Datum: middle of a sliding block, on its spring's axis; forward is toward the cabinet's front.

- Shows on the cabinet's front where the hidden block stands. The block moves 25 mm up and down, as far as rubber buffers 25 mm across and 15 mm high. It then squeezes these with up to about 640 N below (its spring) and 1400 N above (a lifted patient of 160 kg).
- Block: its front face is 26 mm forward, with a 5.1 mm hole, 15 mm deep, on the datum's height. An M4 screw clamps from the side, 7.5 mm inside that face.
- Front panel: outer face 74 mm forward, with a dial plate 2 mm thick on it.
- Slot through both: 7 mm wide, 58 mm high, its middle 665 mm below the datum and 85 mm toward the cabinet's middle.
- Room: from 26 to 72 mm forward, free all the way down and across.
- No load but its own weight. Dry. 40 a year.

Block and slot lie 665 mm apart in height and 85 mm sideways, so the simplest link is one bent rod. Mild steel rod of 5 mm fits the block's hole and needs only three bends, all at 10 mm radius, so one bending roller makes them.

From the block it runs forward to 52 mm, down, across, and out through the slot. There it ends 79 mm forward, 3 mm proud of the dial plate, and can be read from the side. The long run keeps about 18 mm from the panel and 23 mm from the block's face.

With 25 mm of travel each way, the rod sweeps 55 mm of the 58 mm slot, which leaves 1.5 mm at each end. The buffers give more than that: roughly 4 mm below and 6 mm above, for rubber of 55 Shore A. So a slot of 58 mm is 2.5 mm short below and 4.5 mm short above, and the rod strikes its ends. A thinner tip is no cure, as the rod's middle alone moves 25 + 4 + 25 + 6 = 60 mm. About the same middle, the rod needs 2 x (25 + 6) + 5 = 67 mm. The designer of panel and dial plate is therefore asked to make the slot in both 72 mm high, about that middle, which leaves 4.5 mm below and 2.5 mm above. The rod suits that slot with its shape unchanged. It is stiff up and down but sways easily: about 0.06 N moves its lower end 1 mm sideways. The slot, with 1 mm free at each side, limits that.

The part in build123d (millimetres):

```python
"""Left pointer."""

from build123d import *

Y = Vector(0, 1, 0)
LEFT, RIGHT = 1, -1
CABINET_FRONT = 868
HANDWHEEL_ZS = {LEFT: 300, RIGHT: 708}
SCALE_Z = 125
POINTER_D, POINTER_Y, POINTER_BEND, POINTER_SEAT = 5, 890, 10, 15
SPRING_X = 85
SPRING_Y = 942
RELIEF_Z = 1090


def pointer_corners(s):
    """From the relief slide to the slot over its handwheel; the origin is at the slide's middle."""
    front, drop = POINTER_Y - SPRING_Y, HANDWHEEL_ZS[s] + SCALE_Z - RELIEF_Z
    return [(0, POINTER_SEAT - SLIDE_FRONT, 0), (0, front, 0), (0, front, drop), (-s * SPRING_X, front, drop), (-s * SPRING_X, CABINET_FRONT - 5 - SPRING_Y, drop)]


SLIDE_FRONT = 26
s = LEFT

with BuildPart() as pointer:
    with BuildLine() as path:
        FilletPolyline(*pointer_corners(s), radius=POINTER_BEND)
    with BuildSketch(Plane(pointer_corners(s)[0], z_dir=-Y)):
        Circle(POINTER_D / 2)
    sweep(path=path.line)

result = pointer.part
```
